Two upright steel cheeks on a swinging base hold the foot of a boom. They need something between them at the rear, so that they don't lean over together when the boom is swung. Lengths are from the swing axis, heights from the base's top face.

- Cheeks: inner faces 184.6 mm apart, reaching 175 mm behind the axis and 351 mm high.
- The lift cylinder's pin crosses them 75 mm behind the axis, 298 mm up.
- Cylinder and boom sweep the space forward of 120 mm behind the axis. Stay behind that.
- Load: starting and stopping the swing puts 1.1 kN sideways on the cheeks, at worst at the height of the lift pin.
- The bracket is seen from outside and gets wiped down.
- Yearly need: 3.

A flat plate across the rear turns the two cheeks and the base into an open box, and takes the side force in its own plane. The force makes 1.1 kN x 298 mm = 330 N m at the base. On a plate 10 mm thick and 184.6 mm wide, that is 330,000 / 56,800 = 6 MPa, so mild steel S235 is ample.

The width equals the gap between the cheeks, and the height is 260 mm. The plate stands 8 mm inside the cheeks' rear edges, which leaves a corner for the weld outside. Its front face is 157 mm behind the axis, 37 mm clear of the sweep.

It has square corners and no holes. Laser cutting gives the width closely enough for the plate to set the cheeks' spacing while they are welded.

The model, in build123d:

```python
"""Nose back, drawn lying down.

X is the height above the base's top face, Y runs across from the middle of the gap,
and Z points to the rear from the plate's front face, which stands 157 mm behind the swing axis.
"""

from build123d import *

FOOT_GAP = 184.6
CHEEK_T = 10
PITCH = {3: 0.5, 4: 0.7, 5: 0.8, 6: 1, 8: 1.25, 10: 1.5, 12: 1.75, 16: 2, 20: 2.5}
TAP_DRILL = {3: 2.5, 4: 3.3, 5: 4.2, 6: 5, 8: 6.8, 10: 8.5, 12: 10.2, 16: 14, 20: 17.5}
REAM_STOCK = 0.3
PZ = (0, 0, 1)


def pilot_depth(bore):
    """How deep the tap drill goes at its full diameter."""
    return bore.depth + 3 * PITCH[bore.d] * bore.blind


def drill(bores):
    """Cuts holes into the part being built; threads are plain, at their major diameter."""
    tools = []
    for b in bores:
        steps = [(b.sink / 2, 0), (b.d / 2, (b.sink - b.d) / 2)] if b.sink else [(b.d / 2, 0)]
        steps.append((b.d / 2, b.depth - 0.5 * (b.blind and b.kind == "reamed")))
        if b.blind and b.kind == "reamed":
            steps += [((b.d - REAM_STOCK) / 2, b.depth - 0.5), ((b.d - REAM_STOCK) / 2, b.depth)]
        if b.blind and b.kind == "tapped":
            steps += [(TAP_DRILL[b.d] / 2, b.depth), (TAP_DRILL[b.d] / 2, pilot_depth(b))]
        steps.append((0, steps[-1][1] + 0.6 * steps[-1][0] * b.blind))
        section = Face(Wire.make_polygon([(0, 0, 0), *((r, 0, z) for r, z in steps)]))
        tools.append(Plane(b.at, z_dir=b.along).location * Solid.revolve(section, 360, Axis.Z))
    add(tools, mode=Mode.SUBTRACT)


def rounded(corners):
    """A face from its corners; a third number rounds that corner."""
    with BuildSketch(mode=Mode.PRIVATE) as sketch:
        add(Face(Wire.make_polygon([c[:2] for c in corners])))
        for x, y, r in (c for c in corners if len(c) == 3):
            fillet(sketch.vertices().sort_by_distance((x, y, 0))[0], r)
    return sketch.sketch


def plate(outline, thickness, bores=(), windows=()):
    """A flat piece on z = 0."""
    with BuildPart() as part:
        extrude(outline, thickness, PZ)
        for window in windows:
            extrude(window, thickness, PZ, mode=Mode.SUBTRACT)
        if bores:
            drill(bores)
    return part.part


length = 260
width = FOOT_GAP
thickness = CHEEK_T
windows = ()

result = plate(rounded([(0, -width / 2), (length, -width / 2), (length, width / 2), (0, width / 2)]), thickness, (), windows)
```
